A 5 kW motor hangs from a bracket and reaches through it into an oil-filled wheel; this is its housing. The bracket's face is the datum, with four M10 threads on 200 mm at 45° and a 164 mm bore 45 mm deep, beyond which 222 mm is free; gears turn from 99 mm in. Inward of the datum, a 28 × 47 × 7 mm oil seal lies at 72 to 79 mm and a 62 × 16 mm bearing at 49 to 65 mm. The stator, 150.2 mm outside and 86 mm long, starts 28 mm inside and must stay gripped when hot; its end turns, 143 mm across, reach 15 mm beyond each end. At 80 mm outward an end shield fits, with a 150 mm spigot, two M5 screws at ±(39, 78) mm and four M8 on 180 mm from 30°. Torque is 48 N·m; 200 a year.

The housing must conduct heat, grip the stator and centre the pinion among its planets. A356 is sand cast with 1° of draft on the outer body, heat-treated to T6, then turned and milled. As cast it would yield at about 85 MPa, and the shrunk-in stator can stretch it to 72,000 × 0.2 / 150 = 96 MPa; T6 bears at least 165 MPa.

The stator is shrunk into a 150 mm bore with 0.2 mm of interference, which swells the housing round it. So only a short land, 163.88 mm across, centres the housing in the bracket; it ends 12 mm before the stator begins. Behind it the body is relieved to 163.6 mm. That 0.4 mm gap is twice the interference, so the swelling cannot jam the motor in its bore, and an O-ring seals it.

A narrow nose, 80 mm across, carries the seal and reaches 79 mm in, clear of the gears. The flange is 180 mm square and 12 mm thick. Four lugs on the body hold the M8 threads, and the rear face has an O-ring groove.

The part in CadQuery (millimetres):

```python
"""Motor housing. z runs outward along the axle; the datum, the bracket's face, lies at z = 150."""

import math
import cadquery as cq


def polar(radius, angle):
    return radius * math.cos(math.radians(angle)), radius * math.sin(math.radians(angle))


def bolt_circle(diameter, count, first=0):
    return [polar(diameter / 2, first + k * 360 / count) for k in range(count)]


PITCH = {3: 0.5, 4: 0.7, 5: 0.8, 6: 1, 8: 1.25, 10: 1.5, 12: 1.75}
TAP_DRILL = {3: 2.5, 4: 3.3, 5: 4.2, 6: 5, 8: 6.8, 10: 8.5, 12: 10.2}
CLEARANCE = {3: 3.4, 4: 4.5, 5: 5.5, 6: 6.6, 8: 9, 10: 11, 12: 13.5}
RUN_OUT = 2.5  # pitches of drilled hole under a blind thread
SLIP = 0.12
GROOVE_W = 4
GROOVE_DEEP = 2.3
THIN_CORD, THIN_GROOVE_W, THIN_GROOVE_DEEP = 2, 2.7, 1.5  # O-rings between the faces of the motor's housings
SHIELD_RING = 156
BRACKET_FACE = 150
DRAFT = 1
MOTOR_HOLES = bolt_circle(200, 4, 45)
MOTOR_PILOT = 164
MOTOR_D = 165
FLANGE_W = 180
FLANGE_CORNER_D = 232
FLANGE_BACK = 162
HOUSING_BACK = 230
TIE_PCD, TIE_FIRST, LUG_W, LUG_R, TIE_THREAD = 180, 30, 16, 98, 19
TIE_HOLES = bolt_circle(TIE_PCD, 4, TIE_FIRST)
PAD_FROM, PAD_TO, PAD_R, MOTOR_BLEND = -15, 48, 86, 4.2
SHIELD_HOLES, SHIELD_THREAD = [(39, 78), (-39, -78)], 14  # hold the shield while the four M8 screws are out
SPOT_D, SPOT_FACE = 18, FLANGE_BACK - 1.5
NOSE, NOSE_D, NOSE_WALL, CHAMBER_FLOOR, PILOT_GROOVE = 71, 80, 94, 105, 138  # NOSE_D is a diameter, the others are places along z
PILOT_LAND, PILOT_RAMP, PILOT_NECK = 110, 2, MOTOR_PILOT - 0.4  # the pilot centres up to here; behind that the shrunk-in stator swells it, so it is relieved
STATOR_D = 150
STACK_FROM = 122
FRONT_BEARING = (30, 62, 16)
MOTOR_SEAL = (28, 47, 7)
FRONT_BEARING_AT = 85
FRONT_BEARING_END = FRONT_BEARING_AT + FRONT_BEARING[2]
CLIP_GROOVE = 2.15
CLIP_DEEP = 3
HOUSING_SECTION = [(MOTOR_SEAL[1], NOSE, 0.5), (NOSE_D, NOSE, 1), (NOSE_D, NOSE_WALL), (MOTOR_PILOT - SLIP, NOSE_WALL, 1.5), (MOTOR_PILOT - SLIP, PILOT_LAND),
                   (PILOT_NECK, PILOT_LAND + PILOT_RAMP), (PILOT_NECK, PILOT_GROOVE), (MOTOR_PILOT - 2 * GROOVE_DEEP, PILOT_GROOVE),
                   (MOTOR_PILOT - 2 * GROOVE_DEEP, PILOT_GROOVE + GROOVE_W), (PILOT_NECK, PILOT_GROOVE + GROOVE_W), (PILOT_NECK, BRACKET_FACE), (FLANGE_CORNER_D + 6, BRACKET_FACE),
                   (FLANGE_CORNER_D + 6, HOUSING_BACK), (STATOR_D, HOUSING_BACK, 1), (STATOR_D, STACK_FROM), (STATOR_D - 4, STACK_FROM), (STATOR_D - 4, CHAMBER_FLOOR), (FRONT_BEARING[1], CHAMBER_FLOOR, 0.5),
                   (FRONT_BEARING[1], FRONT_BEARING_END + CLIP_GROOVE), (FRONT_BEARING[1] + CLIP_DEEP, FRONT_BEARING_END + CLIP_GROOVE), (FRONT_BEARING[1] + CLIP_DEEP, FRONT_BEARING_END), (FRONT_BEARING[1], FRONT_BEARING_END),
                   (FRONT_BEARING[1], FRONT_BEARING_AT), (54, FRONT_BEARING_AT), (54, FRONT_BEARING_AT - 2), (42, FRONT_BEARING_AT - 2), (42, NOSE + MOTOR_SEAL[2]), (MOTOR_SEAL[1], NOSE + MOTOR_SEAL[2])]


def chamfered(section):
    """The (radius, z) points of a half section, whose corners are (diameter, z) or (diameter, z, chamfer)."""
    corners, points = [cq.Vector(c[0] / 2, c[1]) for c in section], []
    for k, corner in enumerate(corners):
        if len(section[k]) == 2:
            points.append(corner)
        else:
            points += [corner + (other - corner).normalized() * section[k][2] for other in (corners[k - 1], corners[(k + 1) % len(corners)])]
    return [(p.x, p.y) for p in points]


def level(z):
    return cq.Workplane("XY", origin=(0, 0, z))


def face_groove(mean, width, z, depth):
    return level(z).circle((mean + width) / 2).circle((mean - width) / 2).extrude(-depth)


def drill(points, z, diameter, depth):
    return level(z).pushPoints(points).circle(diameter / 2).extrude(-depth)


def tap(points, z, size, depth):
    """A blind thread, with its run-out."""
    return drill(points, z, size, depth).union(drill(points, z, TAP_DRILL[size], depth + RUN_OUT * PITCH[size]))


def motor_outline(grow=0):
    """The motor's round body with four tie-bolt lugs and four flat pads."""
    radius = MOTOR_D / 2 + grow
    left, right, top = PAD_FROM - grow, PAD_TO + grow, PAD_R + grow
    sketch = cq.Sketch().circle(radius)
    for angle in (TIE_FIRST, TIE_FIRST + 90):
        sketch = sketch.rect(2 * (LUG_R + grow), LUG_W + 2 * grow, angle=angle)
    for angle in (0, 90, 180, 270):
        sketch = sketch.polygon([(left, 0), (right, 0), (right, top), (left, top), (left, 0)], angle=angle)
    return (
        sketch.clean()
        .vertices()
        .filter(lambda v: abs(math.hypot(v.Center().x, v.Center().y) - radius) < 0.01)
        .fillet(MOTOR_BLEND)
        .reset()
    )


lean = (HOUSING_BACK - FLANGE_BACK) * math.tan(math.radians(DRAFT))

flange = (
    level(NOSE)
    .rect(FLANGE_W, FLANGE_W)
    .extrude(FLANGE_BACK - NOSE)
    .intersect(level(NOSE).circle(FLANGE_CORNER_D / 2).extrude(FLANGE_BACK - NOSE))
)
body = (
    level(FLANGE_BACK)
    .placeSketch(motor_outline(lean), motor_outline().moved(cq.Location((0, 0, HOUSING_BACK - FLANGE_BACK))))
    .loft(ruled=True)
)
turned = cq.Workplane("XZ").polyline(chamfered(HOUSING_SECTION)).close().revolve(360, (0, 0, 0), (0, 1, 0))

result = (
    flange.union(body)
    .intersect(turned)
    .cut(drill(MOTOR_HOLES, FLANGE_BACK, CLEARANCE[10], FLANGE_BACK - BRACKET_FACE))
    .cut(drill(MOTOR_HOLES, FLANGE_BACK, SPOT_D, FLANGE_BACK - SPOT_FACE))
    .cut(tap(TIE_HOLES, HOUSING_BACK, 8, TIE_THREAD))
    .cut(tap(SHIELD_HOLES, HOUSING_BACK, 5, SHIELD_THREAD))
    .cut(face_groove(SHIELD_RING + THIN_CORD, THIN_GROOVE_W, HOUSING_BACK, THIN_GROOVE_DEEP))
)
```
